The legs of a walking toy are driven by one cross shaft, and this gear turns it. A worm drives it from below: single start, module 0.5, 20° pressure angle, 5 mm pitch diameter. The worm's axis is 13.5 mm under the shaft. We need a 44:1 reduction. The worm's thread is already thinned for backlash and leans 5.7°.

The shaft is 2 mm steel, with a knurl rolled to at least 2.1 mm. It has a stop 5.25 mm to one side of the worm's axis, and the gear is pressed up to it at the factory. The shaft can drift 0.5 mm each way. A fixed plate comes within 13 mm of the shaft's axis.

It turns at about 216 rpm with a trace of grease. The worst load is 0.16 N·m for a moment, each time the legs land. There is no clutch. Make it light and cheap enough for a toy, at 20,000 a year.

A single-start worm and 44:1 give 44 teeth. At module 0.5 the pitch diameter is 22 mm, which with the worm's 5 mm meets the 13.5 mm centres. The outside radius is 11.5 mm and clears the plate.

The landing puts 160 / 11 = 14.5 N on the teeth. With two sharing it, the root of a tooth 1.05 mm thick and 1.5 mm wide sees 30 to 35 MPa. Acetal takes that, runs well on a greased worm and moulds to shape. The teeth keep their full thickness, as the worm gives the backlash, and their roots are rounded 0.15 mm. They are straight, so the mould opens without turning.

The web is only as thick as the teeth, 1.5 mm, with four 2.4 mm holes. It couldn't hold itself square on a 2 mm shaft. A hub 5 mm in diameter and 4.5 mm long makes the bore 6 mm and reaches the stop with the teeth centred over the worm. The bore is 1.98 mm, for the knurl to bite.

The model, in CadQuery:

```python
"""Gear. The shaft's axis is z: the teeth start at z = 0, the worm's axis passes at z = 0.75, and the hub meets the stop at z = 6."""

from math import acos, cos, hypot, pi, radians, sin, tan
import cadquery as cq

MODULE = 0.5
PRESSURE_ANGLE = 20
ROOT_R = 0.15
GEAR_TEETH = 44
GEAR_FACE = 1.5
GEAR_BORE = 1.98  # on a straight knurl
GEAR_HUB_D = 5
GEAR_HUB_LENGTH = 4.5
GEAR_HUB_R = 0.5
GEAR_HOLE_D = 2.4
GEAR_HOLE_R = 5.8
GEAR_HOLE_ANGLE = 38
LEAD = pi * MODULE
DRAFT = 1
MOUTH = 0.3  # lead-in of moulded bores


def rims(moulding, diameter):
    return moulding.edges("%CIRCLE").filter(lambda rim: abs(rim.radius() - diameter / 2) < 0.001)


def tooth_flank(radius):
    """The point of the gear's involute flank at that radius, for a tooth that lies along +x."""
    pitch_r = MODULE * GEAR_TEETH / 2
    base_r = pitch_r * cos(radians(PRESSURE_ANGLE))
    involute = lambda angle: tan(angle) - angle
    half = LEAD / 4 / pitch_r + involute(radians(PRESSURE_ANGLE)) - involute(acos(base_r / radius))
    return (radius * cos(half), radius * sin(half))


def turned(x, y, angle):
    """The point turned about the gear's axis."""
    return (x * cos(angle) - y * sin(angle), x * sin(angle) + y * cos(angle))


pitch_r = MODULE * GEAR_TEETH / 2
root_r, tip_r = pitch_r - 1.25 * MODULE, pitch_r + MODULE
root, middle, tip = (tooth_flank(r) for r in (root_r, pitch_r, tip_r))
step = 2 * pi / GEAR_TEETH

face = cq.Workplane("XY").moveTo(root[0], -root[1])
for i in range(GEAR_TEETH):
    angle = i * step
    face = (
        face.threePointArc(turned(middle[0], -middle[1], angle), turned(tip[0], -tip[1], angle))
        .lineTo(*turned(*tip, angle))
        .threePointArc(turned(*middle, angle), turned(*root, angle))
        .threePointArc(turned(root_r, 0, angle + step / 2), turned(root[0], -root[1], angle + step))
    )

gear = face.close().extrude(GEAR_FACE)
gear = (
    gear.edges("|Z")
    .filter(lambda corner: abs(hypot(corner.Center().x, corner.Center().y) - root_r) < 0.001)
    .fillet(ROOT_R)
)
holes = (
    cq.Workplane("XY")
    .polarArray(GEAR_HOLE_R, -GEAR_HOLE_ANGLE, 360, 4)
    .circle(GEAR_HOLE_D / 2)
    .extrude(GEAR_FACE)
)
hub = (
    cq.Workplane("XY", origin=(0, 0, GEAR_FACE))
    .circle(GEAR_HUB_D / 2)
    .extrude(GEAR_HUB_LENGTH, taper=DRAFT)
)
gear = gear.cut(holes).union(hub)
gear = rims(gear, GEAR_HUB_D).fillet(GEAR_HUB_R)
gear = gear.faces(">Z").workplane(origin=(0, 0, 0)).hole(GEAR_BORE)
gear = rims(gear, GEAR_BORE).chamfer(MOUTH)

result = gear
```
